A round vacuum gauge is pushed into a sheet-metal panel from the front, and this part holds it there from behind. Measured from the panel's rear face, the 63 mm case passes a 63.5 mm hole and ends 24.8 mm back; two M4 studs stand out 16 mm from it, 20 mm above and below the centre, beside a central connection 14 mm square, and thumb nuts on the studs pull with about 40 N each to draw the gauge's front rim against the panel. The place is dry and near room temperature, and 1,000 are needed a year.

The pull on the studs has to come back to the panel outside the hole. A U of 2 mm steel, 30 mm wide, does that: its legs stand on the panel above and below the case, and its web bridges the back. It is cut by laser, folded twice and zinc plated.

The legs are 66 mm apart inside, 1.5 mm clear of the case each side, and land outside the 63.5 mm hole. They are 30 mm long. That leaves 3.2 mm between web and case, so the nuts pull on the rim before anything bottoms.

A 21 mm hole passes the square connection, which is 19.8 mm over its corners. It leaves only 9 mm of web, the weakest section: 40 N × 14 mm / 6 mm³ = 93 MPa. That suits nuts that are only nipped up: 40 N takes about 0.2 × 40 N × 4 mm = 32 N mm. Fingers can reach some 300 N mm, which is 375 N and a nominal 875 MPa, and would bend the web, as pliers would. So run each nut up until the rim is seated and the nut touches the web, then give it an eighth of a turn and no more: the web yields about 0.07 mm to 40 N, a tenth of a turn at 0.7 mm pitch.

The part in CadQuery (millimetres):

```python
"""Gauge clamp. z = 0 is the web's outer face, the panel's rear face lies at z = 30, and y points up."""

import cadquery as cq

GAUGE_D = 63
GAUGE_STUDS = [(0, -20), (0, 20)]
CLAMP_H = 30


def block(w, h, r, length):
    """A block standing on z = 0, with its two lower edges along x rounded."""
    return (
        cq.Workplane("XY")
        .box(length, w, h, centered=(True, True, False))
        .edges("|X and <Z")
        .fillet(r)
    )


w, r, t, length = GAUGE_D + 7, 4, 2, 30

result = (
    block(w, CLAMP_H, r, length)
    .cut(block(w - 2 * t, CLAMP_H, r - t, length).translate((0, 0, t)))
    .copyWorkplane(cq.Workplane("XY"))
    .circle(10.5)
    .pushPoints(GAUGE_STUDS)
    .circle(2.25)
    .cutThruAll()
)
```
